Job: carry the drive for a robot's last axis along the forearm, from a gear behind the elbow to a coupling near the wrist. Peak torque is 17.5 N m at up to 2,460 rpm.

Datum is the front face of the gear's hub, x forward.

- Gear: hub from x = −25.5 to 0, bore 14 mm, for a key 5 wide and 20 long. A 30 mm bearing on the hub is clamped from behind by an M5 screw and a washer; it alone locates the shaft endwise.
- Coupling: bore 16 mm, from x = 729 to 747, pinned across with a 4 mm pin at x = 738. It supports the front end.
- From x = 2.5 to 726 the shaft runs inside a tube of 19 mm bore that turns at its own speed. They must not touch.

Quantity: 1,200 a year.

Whirling decides the diameter, not strength. At 17 mm, supported over about 780 mm, the shaft would whirl near 3,400 rpm, against 2,460 in service. The tube allows no more: 17 mm leaves 1 mm all round.

I take straightened bright bar of 42CrMo4 and leave its long middle as it comes. Only the ends are turned, and both seats are ground.

The rear seat is 0.015 mm over 14 mm, so the warmed gear grips it, and the step to 17 mm stops the hub. The shaft ends 0.5 mm inside the hub, so the M5 screw clamps the gear parts and not the shaft's end. At 14 mm the peak torque twists the steel with about 32 MPa, before the key seat's notch.

The front seat is 16.03 mm for a press fit. Its 4 mm cross hole is drilled and reamed through coupling and shaft together, once the coupling is pressed on: holes made beforehand would not line up for the pin, as the coupling stands 1 mm off the step and can't be turned on its seat. The program shows the hole as it is then. The total length is 772 mm.

The part in CadQuery (millimetres):

```python
"""Inner shaft, drawn along z: the brief's x = 0 lies at z = 161, and its x points to +z."""

import cadquery as cq

FOREARM_LENGTH = 1025
LEAD_IN = 0.5
TIGHT = 0.03  # goes onto a shaft that is pressed in
SHRUNK = 0.015  # goes onto the keyed seat of a wrist gear, which is fitted warm; the grip alone carries three times the 17.5 N m peak

CASING_BACK = 146
GEAR_COVER_T, WHEEL_WIDTH = 16, 12
WRIST_MOTOR_X = CASING_BACK - GEAR_COVER_T
WHEEL_X = 149
TAIL_BEARING_X = WRIST_MOTOR_X + 5
WHEEL_BORE = 14
HUB_BACK, HUB_FRONT = TAIL_BEARING_X + 0.5, WHEEL_X + WHEEL_WIDTH
KEY_WIDTH, KEY_HEIGHT, KEY_LENGTH = 5, 5, 20
KEY_FLOOR = WHEEL_BORE / 2 - 3
COUPLING_WAYS = (102, 117)
COUPLING_END = 135
SHAFT_START = HUB_BACK + 0.5
SHAFT_END = FOREARM_LENGTH - COUPLING_WAYS[1]
SHOULDER_END = FOREARM_LENGTH - COUPLING_END - 1
SHAFT_DIAMETER = 17  # it would whirl at 3,400 rpm, and runs at 2,460
THREAD, THREAD_DEPTH = 5, 12.5
THREAD_CORE, CORE_DEPTH = 4.2, 14.9
COUPLING_PIN, COUPLING_PIN_AT = (4, 20), 126

gear_seat = (WHEEL_BORE + SHRUNK) / 2
coupling_seat = (16 + TIGHT) / 2

# The turned shaft, with a lead-in at both ends
shaft = (
    cq.Workplane("XZ")
    .polyline([
        (0, SHAFT_START),
        (gear_seat - LEAD_IN, SHAFT_START),
        (gear_seat, SHAFT_START + LEAD_IN),
        (gear_seat, HUB_FRONT),
        (SHAFT_DIAMETER / 2, HUB_FRONT),
        (SHAFT_DIAMETER / 2, SHOULDER_END),
        (coupling_seat, SHOULDER_END),
        (coupling_seat, SHAFT_END - LEAD_IN),
        (coupling_seat - LEAD_IN, SHAFT_END),
        (0, SHAFT_END),
    ])
    .close()
    .revolve(360, (0, 0), (0, 1))
)

# A DIN 6885 key on the +x side
key_seat = (
    cq.Workplane("YZ", origin=(KEY_FLOOR, 0, (HUB_BACK + HUB_FRONT) / 2))
    .slot2D(KEY_LENGTH, KEY_WIDTH, 90)
    .extrude(KEY_HEIGHT)
)

# The tapped hole in the back end, and its tap drill
end_face = cq.Workplane("XY", origin=(0, 0, SHAFT_START))
thread = end_face.circle(THREAD / 2).extrude(THREAD_DEPTH)
core = end_face.circle(THREAD_CORE / 2).extrude(CORE_DEPTH)

# The reamed cross hole for the coupling pin
pin_hole = (
    cq.Workplane("YZ", origin=(0, 0, FOREARM_LENGTH - COUPLING_PIN_AT))
    .circle(COUPLING_PIN[0] / 2)
    .extrude(SHAFT_DIAMETER / 2, both=True)
)

result = shaft.cut(key_seat).cut(thread).cut(core).cut(pin_hole)
```
